Each of the drone's four legs leans outward, and needs a short upright piece to join it to the belly.

Heights are above the ground. At the top, a flat aluminium pad, 8 mm thick, has its underside at 770 mm. A 10 mm hole through it, on the piece's axis, vents the tube during welding and coating. Two M8 screws go up through it, 50 mm fore and aft of the piece's axis, and a hex key needs to reach their heads. At the bottom, the leg's axis meets yours at 685 mm and runs down and outward at 40° from the vertical. The leg is square aluminium tube, 55 x 55 x 2 mm.

In a landing at twice full weight, the foot is pushed up with 3.2 kN, 411 mm outboard of you. A brace stands 320 mm outboard, so the leg pivots there and pulls on this piece.

Outdoor use, 96 a year.

The pull follows from the lever about the brace: 3.2 kN x 91 / 320 = 0.9 kN. That is little for any tube, so the joints decide the shape.

I use the leg's own outside size, 55 x 55 mm, in 6061-T6. With the lower end sawn at 20°, half the leg's lean, both mitres have the same outline and the weld runs round evenly. The top is sawn square and stands flat on its pad. The length on the axis is 85 mm.

The wall is 3 mm, not the leg's 2, because it is welded to an 8 mm plate. A thin edge would melt away before the plate is hot enough.

The tube ends 22.5 mm short of the screws' centres, so a hex key fits beside it. It is powder-coated after welding, with the whole landing gear.

CAD program (FreeCAD, mm):

```python
"""Leg head. The origin is where its axis meets the leg's, 685 above the ground; z is up, and x points outboard."""

import math
import FreeCAD as App
import Part
from FreeCAD import Vector

ARM_Z = 826
DECK_T, DECK_GAP = 3, 90  # aluminium
FLOOR_Z = ARM_Z - DECK_GAP / 2
BELLY_Z = FLOOR_Z - DECK_T
LEG = 55
LEG_R = 4
HIP_Z = 685
SPLAY = 40
PAD_T = 8
THICK_WALL = 3  # of the gear's tubes that are welded to pads


def tan(a):
    return math.tan(math.radians(a))


def oblong(x0, x1, y0, y1, z0, z1, r):
    """A box with its upright edges rounded."""
    box = Part.makeBox(x1 - x0, y1 - y0, z1 - z0, Vector(x0, y0, z0))
    upright = [e for e in box.Edges if e.BoundBox.ZLength > (z1 - z0) / 2]
    return box.makeFillet(r, upright)


GEAR_TOP = BELLY_Z - PAD_T

w, h, wall, r, length, start = LEG, LEG, THICK_WALL, LEG_R, GEAR_TOP - HIP_Z, SPLAY / 2  # along z; the mitres lean with x
outer = oblong(-w / 2, w / 2, -h / 2, h / 2, -w, length, r)
inner = oblong(wall - w / 2, w / 2 - wall, wall - h / 2, h / 2 - wall, -w, length, r - wall)
piece = outer.cut(inner)

# the mitre at the start
below = Part.Face(Part.makePolygon([
    Vector(-w, -h, -w * tan(start)),
    Vector(w, -h, w * tan(start)),
    Vector(w, -h, -2 * w),
    Vector(-w, -h, -2 * w),
    Vector(-w, -h, -w * tan(start)),
])).extrude(Vector(0, 2 * h, 0))
piece = piece.cut(below)

result = piece
Part.show(result)
```
